You have the left front corner upright of a wheeled wafer-dryer cabinet, 215 kg dry. It stands on a castor pad and reaches 1,747 mm up to the top skin. Heights below are from its lower end.

- Rails from the right meet it at 15, 390, 928, 1,468 and 1,732 mm, and rails from behind at 15, 454, 992, 1,468 and 1,732 mm.
- Front panels lie flat on its front face. Their M6 screws come at 32, 333, 435, 871, 973, 1,425, 1,501 and 1,728 mm.
- The side skin lies on its left face, with M5 screws at 58, 468, 838, 1,278 and 1,688 mm.
- A floating face plate ends 36 mm inboard of that skin and must never touch the post.

With a chamber drawn forward, the front posts carry everything at worst: 215 × 9.81 / 2 = 1,055 N each. Water can leak inside. Panels come off for service, and the inside can't be reached once the frame is joined. We need 150 a year.

The post needs two flat faces at right angles for panel and skin, and flanks to which rails can be welded. Square tube has all of these with no bending. 304 stands leaked water without paint and welds well, so the post is sawn from 30 × 30 × 3 tube and drilled in a jig.

At 30 mm wide it leaves the floating plate 6 mm. Strength doesn't set the wall: at an M6 nut's hole about 282 mm² remain, and 1,055 / 282 = 3.7 MPa.

Threads do matter. A 3 mm wall would give an M6 screw only three turns, and no nut can be held inside a closed tube. Blind rivet nuts go in from outside, in 9 mm holes for M6 and 7 mm for M5. Each hole is countersunk 1.5 mm deep, so that the nut's head lies flush and the panel sits flat; half the wall is left under it. Front and side holes are at least 26 mm apart in height, so the nuts don't meet inside.

The model, in CadQuery:

```python
"""Left front post."""

import cadquery as cq

SEAMS = (100, 496, 1034, 1588, 1867)  # edges of the four front panels, from the floor
SKIN_T = 8
PANEL_SCREW_Z = ((144, 445), (547, 983), (1085, 1537), (1613, 1840))
TUBE = 30
TUBE_WALL = 3
TUBE_R = 4
CASTOR_PAD = (80, 215, 12)
FRAME_Z = (SEAMS[0] + CASTOR_PAD[2], SEAMS[4] - SKIN_T)
SIDE_SCREW_Z = (170, 580, 950, 1390, 1800)
RIVET_NUT = {5: (7, 10.5, 5.5), 6: (9, 13.5, 6.5)}  # hole, length as set, length of thread
RIVET_HEAD = 1.5  # depth of their countersunk heads


def frame_tube(length):
    """Square tube along z."""
    bore = TUBE - 2 * TUBE_WALL
    inside = cq.Workplane("XY").rect(bore, bore).extrude(length).edges("|Z").fillet(TUBE_R - TUBE_WALL)
    return cq.Workplane("XY").rect(TUBE, TUBE).extrude(length).edges("|Z").fillet(TUBE_R).cut(inside)


front = cq.Workplane("XZ", origin=(0, -TUBE / 2, 0))
side = cq.Workplane("ZY", origin=(-TUBE / 2, 0, 0))

front_hole = RIVET_NUT[6][0]
side_hole = RIVET_NUT[5][0]

result = (
    frame_tube(FRAME_Z[1] - FRAME_Z[0])
    .copyWorkplane(front)
    .pushPoints([(0, z - FRAME_Z[0]) for panel in PANEL_SCREW_Z for z in panel])
    .cskHole(front_hole, front_hole + 2 * RIVET_HEAD, 90, depth=TUBE / 2)
    .copyWorkplane(side)
    .pushPoints([(z - FRAME_Z[0], 0) for z in SIDE_SCREW_Z])
    .cskHole(side_hole, side_hole + 2 * RIVET_HEAD, 90, depth=TUBE / 2)
)
```
